Sliding jaw for an air gripper; two each, 6,000 a year. Datum: mounting face z 0, gripper centre x 0, jaw closed. It opens 8 mm outward.

- Housing guide: hard-anodised aluminium, floor z 28, 14.8 wide, ends at x 48. Three grooves a side at z 30.1, 35.5 and 40.9, 3.2 deep, 15° flanks, 2.75 wide at the mouth.
- Fixed plate over the guide to x 21, underside z 46.5.
- Drive wedge, leaning inward 8 in 13 as z rises. At z 27.8: core to x 9.5, neck 5.5 wide, wing x 14.5–19.2, 11.5 wide. It enters from the finger side.
- Finger: seats at z 49, two M5 at x 26.4 and 42.4, 8 mm sleeves sunk 2.5.
- Switch below x 36.5 senses a steel nut 6.6×6.6×4, set over 14.4 mm by an M2.5×22 cap screw from the outer end, locked by an M6×0.75 screw.

Worst load: 367 N outward, 89 mm beyond the finger seat.

The finger's load tilts the jaw with about 39 N m, so guided length and flank area matter most. The jaw is 45.5 long and keeps about 37 in the guide when open. Three ribs a side, 3.2 high, then see about 9 MPa at the peak.

I use 16MnCr5: milled soft, ribs broached, case-hardened, and ground where it slides. The flanks are drawn with 0.02 mm of play, part of which the housing's coating takes up; grinding to the actual guide settles the rest. Shallow scallops across the ribs hold grease.

Inboard of x 21.6 the top steps down to z 46.1, to pass under the fixed plate. The slanted T-slot opens on that step, with 0.5 mm lead-ins for the wedge. Outboard, the face rises to z 49 for the finger.

A pocket 18.4 x 10 in the underside gives the 4 mm nut its 14.4 of travel. Its screw lies in a stepped hole from the outer end, where the lock screw's thread is cut.

The part in CadQuery (millimetres):

```python
"""Base jaw."""

from math import cos, radians, tan
import cadquery as cq

LEAD = 0.3  # lead-in of seats and holes
POINT = 140  # drill point
HEIGHT = 48
DEPTH = 42
TRAVEL, STROKE = 13, 8  # of the piston, of each jaw
SLOPE = STROKE / TRAVEL
GUIDE_Z = 28
GUIDE_GAP = 0.1
FLANK_PLAY = 0.02
JAW_WIDTH, RIB_HEIGHT, RIB_ROOT, RIB_PITCH, FLANK = 14.6, 3.2, 2.8, 5.4, 15
RIB_ZS = [GUIDE_Z + 2.1 + k * RIB_PITCH for k in range(3)]
WELL_Z = 27.5
WEDGE_Z = 27.8
WEDGE_WIDTH = 11.5
WEB = 5.5
HOOK_X = 9.9
WING_IN_X = 14.5
WING_OUT_X = 19.2
WEDGE_GAP = 0.15
WING_LEAD = 0.5
JAW_FACE_Z, JAW_STEP_X, JAW_OUT_X = 49, 21.6, 47.5
JAW_IN_X, JAW_Z, JAW_STEP_Z = 2, GUIDE_Z + GUIDE_GAP, 46.1
FINGER_SCREW_XS = (26.4, 42.4)
FINGER_TAP = (5, 0.8, 4.2, 10.8, 12.1)  # size, pitch, tap drill, depth tapped, depth drilled
GREASE_XS, GREASE_D, GREASE_DEPTH = (10, 22, 34), 6, 0.8
FINGER_SEAT_D = 8
FINGER_SEAT = 2.5
CAM_POCKET, CAM_POCKET_X, CAM_POCKET_Z = (18.4, 10, 1.6), 32.2, 35  # either edge of the cam reaches the switch at any stroke
CAM_SCREW_X = 42.4
CAM_SCREW_Z = 32.3
CAM_SCREW_LENGTH = 22
CAM_HOLE_D = 2.7
CAM_HOLE_X = CAM_SCREW_X - CAM_SCREW_LENGTH - 0.3  # the screw's tip runs in the pocket's inner wall
LOCK_TAP = (6, 0.75, 5.2, 3.8, JAW_OUT_X - CAM_SCREW_X)


def slant(x, z):
    """The point at level z on the wedge face that lies at x."""
    return x - (z - WEDGE_Z) * SLOPE, z


def band(x0, x1):
    """The strip between two wedge faces, through the guide's whole height."""
    return [slant(x0, WELL_Z), slant(x1, WELL_Z), slant(x1, HEIGHT), slant(x0, HEIGHT)]


def rib_half(y, play):
    """Half a rib's thickness at y."""
    return RIB_ROOT / 2 - (y - JAW_WIDTH / 2) * tan(radians(FLANK)) - play


def guide_outline(gap, play, floor):
    """The toothed section (y, z): the housing has the gap at roots and tips, the jaw the play on its flanks."""
    root, tip = JAW_WIDTH / 2 + gap, JAW_WIDTH / 2 + RIB_HEIGHT + gap
    teeth = [(y, z + side * rib_half(y, play)) for z in RIB_ZS for y, side in ((root, -1), (tip, -1), (tip, 1), (root, 1))]
    half = [(root, floor), *teeth, (root, JAW_FACE_Z)]
    return half + [(-y, z) for y, z in reversed(half)]


SLOT_MOUTHS = [(slant(x, JAW_STEP_Z)[0], slant(WING_OUT_X, JAW_STEP_Z)[0], width + 2 * WEDGE_GAP) for x, width in ((HOOK_X, WEB), (WING_IN_X, WEDGE_WIDTH))]


def stepped(*steps, lead=0, point=False):
    """The room of a hole of steps (diameter, depth) along +Z, with a lead-in and the drill's point."""
    profile, start = [(0, 0)], 0
    for d, depth in steps:
        profile += [(d / 2, start), (d / 2, depth)]
        start = depth
    if lead:
        profile[1:2] = [(steps[0][0] / 2 + lead, 0), (steps[0][0] / 2, lead)]
    profile.append((0, start + point * steps[-1][0] / 2 / tan(radians(POINT / 2))))
    return cq.Workplane("XZ").polyline(profile).close().revolve(360, (0, 0, 0), (0, 1, 0))


def tap_steps(tap):
    """The steps of a tapped hole: the thread, then its drill."""
    d, pitch, drill, thread, depth = tap
    return (d, thread), (drill, depth)


def rounded(length, width, radius):
    return cq.Sketch().rect(length, width).vertices().fillet(radius)


# Toothed bar, with a lead-in on every flank at the end that enters the guide
entry = guide_outline(-LEAD, FLANK_PLAY + LEAD / cos(radians(FLANK)), JAW_Z + LEAD)
section = guide_outline(0, FLANK_PLAY, JAW_Z)
jaw = (
    cq.Workplane("YZ", origin=(JAW_IN_X, 0, 0))
    .polyline(entry).close()
    .workplane(offset=LEAD)
    .polyline(section).close()
    .loft(ruled=True)
)
jaw = jaw.union(
    cq.Workplane("YZ", origin=(JAW_IN_X + LEAD, 0, 0))
    .polyline(section).close()
    .extrude(JAW_OUT_X - JAW_IN_X - LEAD)
)

# Bevels at the ends of the ribs, and grease pockets across them
tip = JAW_WIDTH / 2 + RIB_HEIGHT
jaw = jaw.cut(
    cq.Workplane("XY")
    .pushPoints([(x, y) for x in (JAW_IN_X, JAW_OUT_X) for y in (tip, -tip)])
    .polygon(4, 4 * LEAD)
    .extrude(HEIGHT)
)
jaw = jaw.cut(
    cq.Workplane("XY")
    .pushPoints([(x, side * (tip - GREASE_DEPTH + GREASE_D / 2)) for x in GREASE_XS for side in (1, -1)])
    .circle(GREASE_D / 2)
    .extrude(HEIGHT)
)

# Step under the cover plate
jaw = jaw.cut(
    cq.Workplane("XY", origin=(0, 0, JAW_STEP_Z))
    .box(JAW_STEP_X, DEPTH, HEIGHT, centered=(False, True, False))
)

# Slanted T-slot: room for the wedge's core, throat, wing slot
for x0, x1, width in ((0, HOOK_X, WEDGE_WIDTH), (0, WING_OUT_X, WEB), (WING_IN_X, WING_OUT_X, WEDGE_WIDTH)):
    jaw = jaw.cut(
        cq.Workplane("XZ").polyline(band(x0, x1)).close().extrude(width / 2 + WEDGE_GAP, both=True)
    )

# Lead-ins where the wing and its neck enter
for x0, x1, width in SLOT_MOUTHS:
    mouth = cq.Plane(origin=((x0 + x1) / 2, 0, JAW_STEP_Z), xDir=(1, 0, 0), normal=(0, 0, -1))
    jaw = jaw.cut(
        cq.Workplane(mouth)
        .placeSketch(rounded(x1 - x0 + 2 * WING_LEAD, width + 2 * WING_LEAD, 2 * WING_LEAD))
        .extrude(1.5 * WING_LEAD, taper=45)
    )

# Finger screws, cam pocket, and the hole for cam screw and lock screw
finger_hole = stepped(
    (FINGER_SEAT_D, FINGER_SEAT), *tap_steps(FINGER_TAP), lead=LEAD, point=True
).rotate((0, 0, 0), (1, 0, 0), 180)
for x in FINGER_SCREW_XS:
    jaw = jaw.cut(finger_hole.translate((x, 0, JAW_FACE_Z)))
jaw = jaw.cut(
    cq.Workplane("XY", origin=(CAM_POCKET_X, 0, JAW_Z))
    .placeSketch(rounded(*CAM_POCKET))
    .extrude(CAM_POCKET_Z - JAW_Z)
)
jaw = jaw.cut(
    stepped(*tap_steps(LOCK_TAP), (CAM_HOLE_D, JAW_OUT_X - CAM_HOLE_X), point=True)
    .rotate((0, 0, 0), (0, 1, 0), -90)
    .translate((JAW_OUT_X, 0, CAM_SCREW_Z))
)

result = jaw
```
